On the inboard end of a wheel hub, a ring of magnetised rubber passes a speed sensor. It needs a backing that holds it to the hub and closes the magnetic flux behind its poles. Heights count from the hub's end face, which is flat from 69 to 71 mm diameter. The hub's ground outside is 73 mm across, with a 1 mm chamfer at the end and a 0.6 mm inside corner at -7.2 mm, where the barrel widens to 76 mm. Inside the hub sits a rubber seal, its top at -0.45 mm between 62.8 and 67.8 mm diameter; the backing should stop it from walking out. A standing rim 62 mm across rises through the middle to +0.7 mm. The rubber needs a flat face out to about 71 mm. Road water reaches everything here. Yearly quantity: 200,000.

The flux calls for magnetic steel and the road for stainless, so this is ferritic 430, blanked and drawn from 0.61 mm sheet, pierced, and coated with bonding primer.

It is a shallow cup. The skirt's bore is sized in the die to 72.9 mm, which grips the hub by 0.05 mm a side. The skirt ends at -6.59 mm, just where the hub's corner radius begins, so it uses all the straight length there is: 5.6 mm from there to the chamfer. The bend's 0.7 mm inside radius clears the hub's chamfer, so the disc seats flat on the end face.

The disc's bore is 65.2 mm. It overlaps the seal by 1.3 mm a side and blocks its way out, yet stands 0.45 mm above the rubber and 1.6 mm outside the fixed rim.

The model, in CadQuery:

```python
"""Encoder carrier."""

import cadquery as cq

ENCODER_SEAT_R = 36.5
SHEET, BEND = 0.61, 0.7  # thickness and inside radius
GRIP = 0.05  # interference of the sleeve on the hub, a side; the sleeve is sized in the die
CARRIER_BORE_R, CARRIER_H = 32.6, 7.2  # its edge lies over the inboard seal and keeps it in

sleeve_r = ENCODER_SEAT_R - GRIP  # inside radius of the sleeve

result = (
    cq.Workplane("XZ")
    .moveTo(CARRIER_BORE_R, 0)
    .lineTo(sleeve_r - BEND, 0)
    .tangentArcPoint((sleeve_r, -BEND), relative=False)
    .lineTo(sleeve_r, SHEET - CARRIER_H)
    .lineTo(sleeve_r + SHEET, SHEET - CARRIER_H)
    .lineTo(sleeve_r + SHEET, -BEND)
    .tangentArcPoint((sleeve_r - BEND, SHEET), relative=False)
    .lineTo(CARRIER_BORE_R, SHEET)
    .close()
    .revolve(360, (0, 0, 0), (0, 1, 0))
)
```
